Please design the lid over the pump bay of a 1/14 loader. It has to let heat out, keep fingers out and come off with a screwdriver.

The bay's roof slopes by 11.3°. Measure x up the slope from the rear wall and y from the middle. A fixed deck ends at x = 18, and the lid's top should lie flush with it. In front, the cab's hinge lugs begin at x = 77.9. The hull walls at both sides have inner faces 65.6 apart. Two cross ledges, 6 wide and centred on x = 21 and x = 73, carry the lid; their height will suit your thickness. They have M2 threads at (21, 0) and (73, ±22).

Below it, an electric motor draws up to 44 W while the pump runs. The lid carries no load beyond a hand resting on it. We build 300 a year.

A lid that only rests on two ledges can be flat, so I cut it by laser from 0.91 mm DC01 and paint it. It needs no bending.

It measures 57.8 x 65 mm. That leaves 0.2 mm to the deck and 0.3 mm to each wall, enough to lift it out.

For the heat I cut 25 slots of 38 x 1 mm at 2 mm pitch, which open 950 mm². At 1 mm wide they keep fingers out, and they leave 1 mm bars. The slots run up the slope from x = 30 to 68, so the solid ends stay free for the screws: the two upper holes are 3.9 mm clear of the nearest slots.

Three 2.2 mm holes match the threads, one at the rear and two at the front. Three screws seat a thin sheet without rocking.

CAD program (CadQuery, mm):

```python
"""Engine cover."""

import cadquery as cq

THIN = 0.91
WALL = 1.21
HULL = 34
INSIDE = HULL - WALL
DECK_L = 18
COVER_END = 76
COVER_SCREWS = [(DECK_L + 3, 0), (COVER_END - 3, 22), (COVER_END - 3, -22)]
LOUVRES, LOUVRE_PITCH, LOUVRE_L = 25, 2, 38

cover = (
    cq.Workplane("XY")
    .center((DECK_L + 0.2 + COVER_END) / 2, 0)
    .rect(COVER_END - DECK_L - 0.2, 2 * (INSIDE - 0.3))
    .extrude(-THIN)
    .edges("|Z")
    .fillet(1)
    .faces(">Z")
    .workplane(origin=((DECK_L + COVER_END) / 2 + 2, 0, 0))
    .rarray(1, LOUVRE_PITCH, 1, LOUVRES)
    .rect(LOUVRE_L, LOUVRE_PITCH / 2)
    .cutThruAll()
    .faces(">Z")
    .workplane(origin=(0, 0, 0))
    .pushPoints(COVER_SCREWS)
    .hole(2.2)
)

result = cover
```
